- The front wall of a robot's low electronics box, removable for service.
- Datum: the floor panel's upper face and the box's middle; x to the left, heights upward.
- It covers the front edges of the side walls (outer faces at x = ±71 mm) and of the deck (top at 57.5 mm).
- Four square bars, 10 mm, end behind it with M3 threads at x = ±64.5, heights 5 and 51.
- Two upright 9-pin D-sub sockets sit behind it at x = ±61, height 28: shell 9.2 x 17.6 mm, M3 screws 12.5 mm above and below.
- A 3 mm sensor lead passes at x = 47, height 30.5, in a grommet for an 8 mm hole and a panel of 1.5 mm.
- Plugs are pushed in and pulled out by hand.
- Dry, dusty rooms.
- 2 a year.

Everything here is a hole in a flat wall, so I laser-cut it from 5052 sheet, with no bends. The grommet's groove asks for 1.5 mm, and that is stiff enough: the sockets sit between the ends of the corner bars, close to the screws, so a plug's push hardly bends the wall.

The panel is 142 mm wide and 57.5 mm high. It stands on the floor panel and ends flush with the sides and the deck, whose edges it hides. Its corners have a radius of 1 mm.

Each socket gets a window of 9.6 x 18 mm, 0.2 mm clear all round its shell, with 3.1 mm screw holes that keep it centred. The four holes for the bars are 3.4 mm, because the bars' positions add up the errors of floor, sides and deck. Between the grommet's hole and the left window 5.2 mm of metal remains.

The part in build123d (millimetres):

```python
"""Vehicle front.

x points to the robot's left and y up from the ground: the floor panel's upper face, the brief's height 0, lies at y = 187.5.
z points forward, out of the box; z = 0 is the wall's inner face.
"""

from build123d import *

SIDES = (1, -1)
CUT = Mode.SUBTRACT
CLEAR = {2: 2.4, 2.5: 2.9, 3: 3.4, 4: 4.5}  # clearance holes, ISO 273
STOUT_T = 3
MEMBER_TOP = 168
MOUNT_H = 15
PANEL_T, BAR_S = 1.5, 10
LOW_HALF = 71
LOW_Z = (MEMBER_TOP + STOUT_T + MOUNT_H, 245)
BAR_X, BAR_Z = LOW_HALF - PANEL_T - BAR_S / 2, (LOW_Z[0] + PANEL_T + BAR_S / 2, LOW_Z[1] - PANEL_T - BAR_S / 2)
DATA_SOCKETS = [(s * 61, sum(BAR_Z) / 2) for s in SIDES]  # D-sub, 9 pins
SMALL_GROMMET_D = 8
FRONT_GROMMET = (47, 218)


def block(x0, x1, y0, y1, z0, z1, mode=Mode.ADD, r=0):
    with BuildSketch(Plane.XY.offset(min(z0, z1))) as plan:
        with Locations(((x0 + x1) / 2, (y0 + y1) / 2)):
            RectangleRounded(abs(x1 - x0), abs(y1 - y0), r) if r else Rectangle(abs(x1 - x0), abs(y1 - y0))
    extrude(plan.sketch, abs(z1 - z0), mode=mode)


def pierced(holes, t, z=0):
    """Round holes (x, y, diameter) through a sheet that lies on z."""
    with BuildSketch(Plane.XY.offset(z)) as pattern:
        for x, y, d in holes:
            with Locations((x, y)):
                Circle(d / 2)
    extrude(pattern.sketch, t, mode=CUT)


def panel(across, up, screws, holes=()):
    block(*across, *up, 0, PANEL_T, r=1)
    pierced([(x, y, CLEAR[3]) for x, y in screws] + list(holes), PANEL_T)


def window(middle, w, h, r=0):
    block(middle[0] - w / 2, middle[0] + w / 2, middle[1] - h / 2, middle[1] + h / 2, 0, PANEL_T, CUT, r)


def data_cutout(middle):
    """For an upright D-sub socket of nine pins."""
    window(middle, 9.6, 18, 2)
    pierced([(middle[0], middle[1] + s * 12.5, 3.1) for s in SIDES], PANEL_T)


def vehicle_end(holes):
    panel((-LOW_HALF, LOW_HALF), (LOW_Z[0] + PANEL_T, LOW_Z[1]), [(s * BAR_X, z) for s in SIDES for z in BAR_Z], holes)


with BuildPart() as front:
    vehicle_end([(*FRONT_GROMMET, SMALL_GROMMET_D)])
    for socket in DATA_SOCKETS:
        data_cutout(socket)

result = front.part
```
